A short piston drives a gripper's wedge. The datum is its rear end, which stops on a ring-shaped cap face, 19 mm inside and 26 mm outside.

It runs in a Ø25 hard-anodised bore, whose floor is 21 mm ahead of that stop, and must travel 8 mm. The bore's mouth is Ø26 for the first 3.5 mm ahead of the stop and narrows to Ø25 at 4.2 mm; the O-ring must stay ahead of that. Closing air arrives from the side, 2 mm ahead of the stop. Opening air comes through the floor, 10.7 mm off the axis.

A steel rod, Ø7.96, enters from the front and ends 9.5 mm from the datum, with an M3 thread in its end. A spring of 18 mm outside diameter pushes from behind and must sit 3 mm ahead of the datum. A ring magnet, 20 × 10 × 5 mm, has its middle at 10 mm, for switches outside the cylinder. Seal with an O-ring of 1.5 mm cord.

Air is 8 bar at worst, with 1.2 million strokes a year. 200 needed annually.

Bore depth less stroke leaves 21 − 8 = 13 mm, and everything has to nest inside that length. Turning from 6061-T6 bar cuts the land and the rod's seat in one chucking, so they run true to each other.

The rear skirt is only Ø22, which leaves a ring of space for the closing air. Two 1.5 mm holes through the skirt let air in behind the piston while it rests on its stop. The skirt also centres the spring in a recess 3 mm deep.

The land is Ø24.92 with the O-ring groove near its rear. The magnet is sunk and glued into the front face, in a pocket 5 mm deep round the rod's seat.

A Ø9.9 nose stands 0.5 mm proud and stops on the bore's floor. It keeps the magnet from striking and lets the opening air spread over the face. An M3 screw from behind pulls the rod home; its counterbore has room for a sealing ring.

CAD program (OpenSCAD, mm):

```openscad
/* Piston. */

$fn = 96;
eps = 0.01;

LEAD = 0.3;  // lead-in chamfer of small fits

CORD_DEPTH = 1.25;
CORD_GROOVE = 2;
PISTON_STROKE = 8;
BORE_D = 25;
BORE_L = 25;
ROD_D = 8;
CAP_SPIGOT_L = 4;
PISTON_L = BORE_L - CAP_SPIGOT_L - PISTON_STROKE;
ROD_SEAT = 9.5;
PISTON_RECESS = 3;
PISTON_SCREW_SEAT = 7;
PISTON_MAGNET = [20, 10, 5];  // outside, inside, thickness
PISTON_FACE = PISTON_L - 0.5;

SKIRT_D = 22;
SKIRT_L = 4;
PISTON_D = BORE_D - 0.08;
BOSS_D = PISTON_MAGNET[1] - 0.1;

RECESS_D = 18.5;
SCREW_HEAD_D = 6.5;
SCREW_D = 3.4;
ROD_FIT_D = ROD_D - 0.02;
ROD_LEAD = 0.2;

GROOVE_D = BORE_D - 2 * CORD_DEPTH;
GROOVE_Y = 5.3;

SKIRT_HOLE_D = 1.5;
SKIRT_HOLE_DEPTH = 2;
SKIRT_HOLE_Y = 1.7;

// outside, inside, floor
MAGNET_POCKET = [PISTON_MAGNET[0] + 0.1, PISTON_MAGNET[1] - 0.1, PISTON_FACE - PISTON_MAGNET[2]];


// A half section from its (diameter, y) corners.
module half_section(points) {
    polygon([for (p = points) [p[0] / 2, p[1]]]);
}

// A groove from its floor to the diameter to_d.
module groove(d, to_d, y0, y1) {
    half_section([[d, y0], [to_d, y0], [to_d, y1], [d, y1]]);
}

module body() {
    half_section([
        [0, 0],
        [SKIRT_D, 0], [SKIRT_D, SKIRT_L],
        [PISTON_D, SKIRT_L], [PISTON_D, PISTON_FACE - LEAD], [PISTON_D - 2 * LEAD, PISTON_FACE],
        [BOSS_D, PISTON_FACE], [BOSS_D, PISTON_L],
        [0, PISTON_L]
    ]);
}

module bore() {
    half_section([
        [0, -eps],
        [RECESS_D, -eps], [RECESS_D, PISTON_RECESS],
        [SCREW_HEAD_D, PISTON_RECESS], [SCREW_HEAD_D, PISTON_SCREW_SEAT],
        [SCREW_D, PISTON_SCREW_SEAT], [SCREW_D, ROD_SEAT],
        [ROD_FIT_D, ROD_SEAT], [ROD_FIT_D, PISTON_L - ROD_LEAD],
        [ROD_FIT_D + 2 * ROD_LEAD, PISTON_L], [ROD_FIT_D + 2 * ROD_LEAD, PISTON_L + eps],
        [0, PISTON_L + eps]
    ]);
}

// let the air in behind the piston
module skirt_holes() {
    for (x = [1, -1])
        translate([x * SKIRT_D / 2, SKIRT_HOLE_Y, 0])
            rotate([0, -90 * x, 0])
                translate([0, 0, -eps])
                    cylinder(d = SKIRT_HOLE_D, h = SKIRT_HOLE_DEPTH + eps);
}

module piston() {
    difference() {
        rotate([-90, 0, 0])
            rotate_extrude()
                difference() {
                    body();
                    bore();
                    groove(GROOVE_D, BORE_D + eps, GROOVE_Y, GROOVE_Y + CORD_GROOVE);
                    groove(MAGNET_POCKET[1], MAGNET_POCKET[0], MAGNET_POCKET[2], PISTON_FACE + eps);
                }
        skirt_holes();
    }
}

piston();
```
